The top of a batting tee holds the ball and gets hit by the bat. Please design that piece. It must bend right over under a low swing and spring back, yet stand straight under a 200 g softball.

It plugs into a stiff tube, 26.5 mm outside and 21.5 mm inside, whose top rim is the datum. Opposite each other, the tube has a 7.5 mm hole, 15 mm down, and a lengthwise ridge that stands 1 mm into the bore (4.25 mm radius, centred 14 mm from the axis). The tube's mouth is coned at 20° to the axis, 22.9 mm across at the rim, and the cone ramps the ridge's top end too. The bat must not catch the rim. The stem must not turn, sink or fly out.

The ball's seat is 203 mm above the rim. Balls are 73 to 97 mm across and must centre themselves. The tee stands in sun and rain. We build 60,000 a year.

Bending and standing straight pull against each other, so hardness decides. The stem is TPU of 90 Shore A, about 20 MPa. A 20.5 mm shaft with a bore of 12 to 14 mm buckles near 6 N, from π²EI/4L² with L = 242 mm to the ball's centre. That is three times the softball's weight.

It is injection moulded over two cores that meet 70 mm above the rim, which halves the draft's effect on the wall.

The cup flares to 35 mm, and balls rest on its thin outer edge. Six notches divide the rim into tabs that fold under a grazing bat.

A half-round collar, 28.5 mm across, covers the tube's rim and stops the stem from sinking. Below it, a 40 mm spigot is 0.6 mm oversize for grip. Its ramped 6.5 mm stud snaps into the hole, and a keyway over the ridge guides it there.

CAD program (CadQuery, mm):

```python
"""Stem."""

from math import cos, radians, sin, sqrt, tan
import cadquery as cq

MOUTH_LEAD = 0.7
RAIL_X = 14
RAIL_R = 2
RAIL_PLAY = 0.25
MIDDLE_D = 26.5
WALL = 2.5
GROOVE_WALL = 2
STUD_DOWN = 15
STEM_D, STEM_L, COLLAR_D, COLLAR_H, ROOT_R = 20.5, 203, 28.5, 5.5, 2
CUP_D, CUP_H, CUP_WALL, RIM_W, SEAT_DEPTH = 35, 20, 3.5, 0.8, 1.5
NOTCHES, NOTCH_W, NOTCH_DEPTH, NOTCH_DRAFT = 6, 4, 4.5, 3
SPIGOT_L, SPIGOT_GRIP, LEAD_IN, STUD_D, STUD_RAMP = 40, 0.6, 1, 6.5, 25  # spigot and its ramped stud
STEM_BORE, STEM_WAIST_Z, CORE_DRAFT = 12, 70, 0.5  # the bore, where its two cores meet
MIDDLE_BORE = MIDDLE_D - 2 * WALL
GROOVE_R = RAIL_R + RAIL_PLAY
RIDGE_R = GROOVE_R + GROOVE_WALL  # radius of the ridge in the tube's bore


def drafted(d, length):
    """Radius of a cored bore, so far from its narrow end."""
    return d / 2 + length * tan(radians(CORE_DRAFT))


def collar_blend(wall, r, side):
    """Where a blend of radius r touches the wall and the round collar, over (1) or under (-1) it."""
    collar_r = COLLAR_H / 2
    x, z = COLLAR_D / 2 - collar_r, collar_r
    dx = wall + r - x
    dz = side * sqrt((collar_r + r) ** 2 - dx**2)
    k = collar_r / (collar_r + r)
    return (wall, z + dz), (x + k * dx, z + k * dz)


def stem_body():
    """The stem's outside: spigot with stud and keyway, collar, shaft and cone."""
    spigot, ramp = (MIDDLE_BORE + SPIGOT_GRIP) / 2, radians(STUD_RAMP)

    # stud, ramped on the side that enters first
    ramp_plane = cq.Plane(
        origin=(-spigot, 0, -STUD_DOWN - STUD_D / 2),
        xDir=(0, 1, 0),
        normal=(cos(ramp), 0, sin(ramp)),
    )
    stud = (
        cq.Workplane("YZ")
        .center(0, -STUD_DOWN)
        .circle(STUD_D / 2)
        .extrude(-MIDDLE_D / 2)
        .intersect(cq.Workplane(ramp_plane).rect(4 * STUD_D, 4 * STUD_D).extrude(MIDDLE_D))
    )

    # blends over and under the collar
    under_wall, under_collar = collar_blend(spigot, MOUTH_LEAD, -1)
    over_wall, over_collar = collar_blend(STEM_D / 2, ROOT_R, 1)
    body = (
        cq.Workplane("XZ")
        .moveTo(0, -SPIGOT_L)
        .lineTo(spigot - LEAD_IN, -SPIGOT_L)
        .lineTo(spigot, 4 * LEAD_IN - SPIGOT_L)
        .lineTo(*under_wall)
        .tangentArcPoint(under_collar, relative=False)
        .threePointArc((COLLAR_D / 2, COLLAR_H / 2), over_collar)
        .tangentArcPoint(over_wall, relative=False)
        .lineTo(STEM_D / 2, STEM_L - CUP_H)
        .lineTo(CUP_D / 2, STEM_L)
        .lineTo(0, STEM_L)
        .close()
        .revolve(360, (0, 0, 0), (0, 1, 0))
        .union(stud)
    )

    # round keyway over the tube's ridge: it leads the stud to its hole, and runs out short of the collar
    keyway = cq.Workplane("XY", origin=(RAIL_X, 0, -RIDGE_R))
    return body.cut(keyway.sphere(RIDGE_R)).cut(keyway.circle(RIDGE_R).extrude(-SPIGOT_L))


def stem_hollow():
    """The stem's bore, the ball's seat and the notches between its tabs."""
    neck = STEM_L - CUP_H
    room = (
        cq.Workplane("XZ")
        .polyline([
            (0, -SPIGOT_L),
            (drafted(STEM_BORE, SPIGOT_L + STEM_WAIST_Z), -SPIGOT_L),
            (STEM_BORE / 2, STEM_WAIST_Z),
            (drafted(STEM_BORE, neck - STEM_WAIST_Z), neck),
            (CUP_D / 2 - CUP_WALL, STEM_L - SEAT_DEPTH),
            (CUP_D / 2 - RIM_W, STEM_L),
            (0, STEM_L),
        ])
        .close()
        .revolve(360, (0, 0, 0), (0, 1, 0))
    )
    notches = (
        cq.Workplane("XY", origin=(0, 0, STEM_L - NOTCH_DEPTH))
        .polarArray(STEM_D / 2 + CUP_D / 8, 0, 360, NOTCHES)
        .rect(CUP_D / 4, NOTCH_W)
        .extrude(2 * NOTCH_DEPTH, taper=-NOTCH_DRAFT)  # runs out above the rim
    )
    return room.union(notches)


result = stem_body().cut(stem_hollow())
```
